- Covers a moving pipetting head. It goes on last, from the front.
- Datum: pipetting axis at the head's underside; x right, y back, z up, in mm.
- Frame: sides at x ±19; its base reaches y −17.5 up to z 14. A motor on it reaches y −14 and z 92. Its left side has M3 threads at y 18, z 7 and at y 25, z 57.5.
- Release button: 17 wide, from z 32 to 51, out to y −26. It is pressed 2 back. Behind the knob its body widens to x ±18.5 at y −14.5, from z 14 to 44.5. The heads of its two fixed guide screws, 7 across at x ±14, z 39.5, reach y −15.
- Mast: face at y 41.5. As the head rises, the cover passes a switch guard on it, from x −17 to 15 and y 32.5 back. A lead screw, 6 thick, stands at x −8.5, y 33.5; with the head at its lowest, the screw's tip is at z 95.
- A fixed strap stands at x 21.5, on the right. A fixed cable clip stands at x −21.5, on the left, from y 34 back. The cover passes both.
- Open door, with the head forward and raised: its face slopes from y −39.5 at z 0 to y −21.1 at z 97. The roof is then at z 115.
- 200 a year; the shop pays for moulds only above 1,000.

At 200 a year a mould is ruled out, and the shape is curved and hollow, so the cover is printed in PA12 powder and painted. Walls are mostly 1.6 mm.

It slides on from the front, so back and underside are open. It is 42 mm wide, which leaves 0.5 mm to the strap on the right and to the cable clip on the left. Both M3 screws are therefore on the left, where their heads pass 6 mm in front of the clip, and where small pads inside fill the 0.4 mm gap to the frame.

The nose stands at y −21.5 mm. Carried straight up, it would touch the open door, which is at y −21.1 mm near the top. From z 64 mm it sweeps back to y −16.8 mm and keeps about 4 mm clear. The lowest 30 mm stay full width to the front, around the frame's base.

The ceiling is 1.5 mm above the motor. Behind y 29.5 mm it is open, so the switch guard passes with 3 mm to spare in front and 2.4 mm at its left. The lead screw is nearer: with the head at its lowest, its tip stands in the opening, 1 mm behind the edge. The button has 0.5 mm of air all round. Beside the nose, the front wall is 0.2 mm from the heads of the guide screws. They stand still, and if a print runs tight, the 3.4 mm screw holes let the cover sit 0.2 mm further forward. The crown is slightly domed and bears a small tag.

The part in build123d (millimetres):

```python
"""Head cover."""

from build123d import *

UP = (0, 0, 1)
LEFT = (-1, 0, 0)
CUT = Mode.SUBTRACT
CLEAR = {2.5: 2.9, 3: 3.4, 4: 4.5, 8: 9}
FRAME_W = 38
BASE_H = 14
SHELF_Z = (55, 60)
MAST_Y = (41.5, 47.5)
HOOD_W, HOOD_FRONT, HOOD_H, HOOD_T = 42, -21.5, 97.5, 1.6
KNOB_W = 17
KNOB_Z = (32, 51)


def at(points, way=UP, x=None):
    """Places at the points, with their z along way."""
    return [Location(Plane(p, x_dir=x, z_dir=way)) for p in points]


def on(frames, places):
    """Each of the places in each of the frames."""
    return [f * p for f in (frames if isinstance(frames, list) else [frames]) for p in places]


def flip(places):
    return on(places, [Rot(180, 0, 0)])


HOOD_HOLES = at([(-FRAME_W / 2, 18, BASE_H / 2), (-FRAME_W / 2, 25, sum(SHELF_Z) / 2)], LEFT)


def span(size):
    return -size / 2, size / 2


def block(xs, ys, zs, mode=Mode.ADD):
    with Locations((xs[0], ys[0], zs[0])):
        Box(xs[1] - xs[0], ys[1] - ys[0], zs[1] - zs[0], align=Align.MIN, mode=mode)


def boss(places, d, height):
    with Locations(*places):
        Cylinder(d / 2, height, align=(Align.CENTER, Align.CENTER, Align.MIN))


def drill(places, d, depth):
    with Locations(*places):
        Cylinder(d / 2, depth, align=(Align.CENTER, Align.CENTER, Align.MAX), mode=CUT)


def slab(w, l, r, zs, centre=(0, 0), mode=Mode.ADD):
    with BuildSketch(Pos(*centre, zs[0])) as outline:
        RectangleRounded(w, l, r)
    extrude(outline.sketch, zs[1] - zs[0], mode=mode)


def prism(plane, corners, ends, mode=Mode.ADD):
    """An outline of corners (u, v) or (u, v, radius), between two offsets of the plane."""
    with BuildSketch(plane.offset(ends[0])) as outline:
        Polygon(*[c[:2] for c in corners], align=None)
        for u, v, r in (c for c in corners if len(c) == 3):
            fillet(outline.vertices().sort_by_distance((u, v, 0))[0], r)
    extrude(outline.sketch, ends[1] - ends[0], dir=plane.z_dir, mode=mode)


w, cheek, plinth, back = HOOD_W / 2, -16.8, 30, MAST_Y[0] - 1
with BuildPart() as part:
    with BuildSketch(Plane.YZ):  # the nose sweeps back toward the top
        with BuildLine():
            Polyline((cheek, HOOD_H), (0, HOOD_H), (0, 0), (HOOD_FRONT, 0), (HOOD_FRONT, 64))
            TangentArc((HOOD_FRONT, 64), (cheek, HOOD_H), tangent=(0, 1))
        make_face()
    extrude(amount=w, both=True)
    prism(Plane.XY, [(-19, 0), (-19, cheek), (-14, HOOD_FRONT, 7), (14, HOOD_FRONT, 7), (19, cheek), (19, 0)], (0, HOOD_H), Mode.INTERSECT)
    prism(Plane.XY, [(-w, back), (-w, cheek, 1.5), (w, cheek, 1.5), (w, back)], (0, HOOD_H))
    prism(Plane.XY, [(-w, 0), (-w, HOOD_FRONT, 2.5), (w, HOOD_FRONT, 2.5), (w, 0)], (0, plinth))
    with BuildSketch(Plane.XZ):  # the crown
        with Locations((0, HOOD_H - 100.2)):
            Circle(100)
    extrude(amount=50, both=True, mode=Mode.INTERSECT)
    slab(8, 6, 1, (HOOD_H - 3, HOOD_H + 3), (-14, 3))  # the tag on the crown
    inside = span(HOOD_W - 2 * HOOD_T)
    block(inside, (cheek + HOOD_T, back), (0, 93.5), CUT)
    block(inside, (HOOD_FRONT + HOOD_T, 0), (0, plinth - HOOD_T), CUT)
    block(span(26), (HOOD_FRONT + HOOD_T, 0), (0, 66), CUT)
    block(inside, (29.5, back), (0, HOOD_H), CUT)  # passes the Z switch and the lead screw
    block(span(KNOB_W + 1), (HOOD_FRONT, 0), (KNOB_Z[0] - 0.5, KNOB_Z[1] + 0.5), CUT)
    boss(HOOD_HOLES, 7, 1)
    drill(flip(HOOD_HOLES), CLEAR[3], 3)

result = part.part
```
